This panel closes one corner of a robot training cell and carries the student's controls. It stands between two posts 104.5 mm apart, in slots 8.4 mm wide and 9.5 mm deep, and between cross slots whose floors lie 157.2 and 1,772.8 mm above the ground; a 5 mm key must pass inside the post slots at heights of 565, 818, 858 and 1,632 mm. On its centreline it takes a 22 mm emergency stop with a 40 mm head at 1,193 mm, a 22 mm reset button with a 30 mm head, both on threads 16 mm long, a pendant holder with M6 fixings at 865 and 920 mm, and below that a 7 mm lead in a bush for a 16 mm hole. A slap on the stop button is taken as 200 N, the wiring behind shouldn't show clearly, and 100 are made a year for dry rooms.

Opal acrylic 8 mm thick runs in the 8.4 mm slots without a frame and blurs the wiring behind. The sheet must be extruded, and gauged before it is cut: 8.3 mm is the most that still slides. Extruded sheet can be 5%, or 0.4 mm, over its size, but cast sheet can be 1.2 mm over and would jam. The strip is 123 mm wide, which leaves 0.25 mm to each slot floor, and 1,613.6 mm high. It rests on the lower slot's floor with 2 mm free at the top.

For the slap I count a 100 mm height of strip with the stop at its middle, less the 22.3 mm hole and the 13.2 mm of the reset button's hole that falls within it. The moment is 200 × 104.5 / 4 = 5,200 N mm and the modulus 64.5 × 8² / 6 = 688 mm³, so the stress is 7.6 MPa, low for acrylic.

The reset button sits at 1,145 mm, 48 mm below the stop, which leaves 13 mm between the two heads. Their 16 mm threads leave 8 mm behind the strip for the fixing collars; many 22 mm buttons clamp no more than 6 mm of panel and won't do here. Half-round notches 5 mm deep, four on each edge, let the key past. The lead hole is at 668 mm. Laser cutting makes outline, notches and holes in one pass.

The part in build123d (millimetres):

```python
"""Control infill, drawn lying flat: y is the height above the ground, and z = 0 is the face toward the wiring."""

from functools import cache
from typing import NamedTuple
from build123d import *

UP, DOWN = (Align.CENTER, Align.CENTER, Align.MIN), (Align.CENTER, Align.CENTER, Align.MAX)
PITCH = {3: 0.5, 4: 0.7, 5: 0.8, 6: 1, 8: 1.25, 10: 1.5, 12: 1.75, 16: 2}
TAP_DRILL = {3: 2.5, 4: 3.3, 5: 4.2, 6: 5, 8: 6.8, 10: 8.5, 12: 10.2, 16: 14}
CLEARANCE = {3: 3.4, 4: 4.5, 5: 5.5, 6: 6.6, 8: 9, 10: 11}
RUN_OUT = 2.5  # pitches of drilled hole under a blind thread
BOTH = (-1, 1)


class Holes(NamedTuple):
    """Like holes: their mouths, with z out of the metal. head is a counterbore (d, depth) or a countersink (d,)."""
    at: list
    d: float
    depth: float
    kind: str = "drill"
    blind: bool = False
    head: tuple = ()
    pitch: float = 0


def core_drill(holes):
    """Diameter and full depth of the drilled hole that is then tapped or reamed."""
    if holes.kind == "tap":
        return TAP_DRILL[holes.d] if holes.pitch == PITCH.get(holes.d) else holes.d - holes.pitch, holes.depth + RUN_OUT * holes.pitch * holes.blind
    return (round(holes.d - 0.2, 1), holes.depth + holes.blind) if holes.kind == "ream" else (holes.d, holes.depth)


def cut_holes(*patterns):
    for holes in patterns:
        with Locations(*holes.at):
            Cylinder(holes.d / 2, holes.depth, align=DOWN, mode=Mode.SUBTRACT)
            if holes.blind and holes.kind in ("tap", "ream"):
                d, depth = core_drill(holes)
                Cylinder(d / 2, depth, align=DOWN, mode=Mode.SUBTRACT)
            if len(holes.head) == 2:
                Cylinder(holes.head[0] / 2, holes.head[1], align=DOWN, mode=Mode.SUBTRACT)
            elif holes.head:
                Cone(0, holes.head[0] / 2, holes.head[0] / 2, align=DOWN, mode=Mode.SUBTRACT)


def disc(at, d, height, mode=Mode.ADD):
    """A cylinder that rises from a place, or sinks from it if its height is negative."""
    with Locations(*(at if isinstance(at, list) else [at])):
        Cylinder(d / 2, abs(height), align=UP if height > 0 else DOWN, mode=mode)


HEIGHT = 1800
PROFILE = 40
SLOT_DEPTH = 12.8
FRAME_Z, TABLE_Z, TABLE_T = 90, 890, 12
PLINTH_Z, MID_Z, BEAM_Z, HEADER_Z, TOP_Z = FRAME_Z + PROFILE, 565, TABLE_Z - TABLE_T - PROFILE, 1632, HEIGHT - PROFILE / 2  # middles of the rails


def cores(cells):
    return [(k - (cells - 1) / 2) * PROFILE for k in range(cells)]


KEY_HEIGHTS = [z + step - FRAME_Z for z, cells in ((PLINTH_Z, 2), (MID_Z, 1), (BEAM_Z, 2), (HEADER_Z, 1), (TOP_Z, 1)) for step in cores(cells)]


def symmetric(half):
    return [*half, *[(-x, y) for x, y in half[::-1]]]


def flat(outline, t, *holes, z=0):
    """A plate from its corners."""
    with BuildPart() as plate:
        with BuildSketch(Plane.XY.offset(z)):
            Polygon(*outline, align=None)
        extrude(amount=t, dir=(0, 0, 1))
        cut_holes(*holes)
    return plate.part


BUTTON_HOLE = 22.3
KEY_NOTCH = 10  # in the infills' edges, where the key passes inside the posts' slots
INFILL, INFILL_T, STOP_BUTTON_Z, RESET_BUTTON_Z, LEAD_HOLE = (123, FRAME_Z + 2 * PROFILE - SLOT_DEPTH, HEIGHT - PROFILE + SLOT_DEPTH - 2), 8, 1193, 1145, (668, 16)
POCKET_SCREWS = (865, 920)


def rectangle(width, low, high):
    return symmetric([(width / 2, low), (width / 2, high)])


def through(spots, d, t):
    return Holes([Pos(*spot, t) for spot in spots], d, t)


def infill(*holes):
    width, low, high = INFILL
    with BuildPart() as strip:
        add(flat(rectangle(*INFILL), INFILL_T, *holes))
        disc([Pos(s * width / 2, FRAME_Z + z) for s in BOTH for z in KEY_HEIGHTS if low < FRAME_Z + z < high], KEY_NOTCH, INFILL_T, Mode.SUBTRACT)
    return strip.part


@cache
def make_control_infill():
    return infill(through([(0, STOP_BUTTON_Z), (0, RESET_BUTTON_Z)], BUTTON_HOLE, INFILL_T), through([(0, z) for z in POCKET_SCREWS], CLEARANCE[6], INFILL_T), through([(0, LEAD_HOLE[0])], LEAD_HOLE[1], INFILL_T))


result = make_control_infill()
```
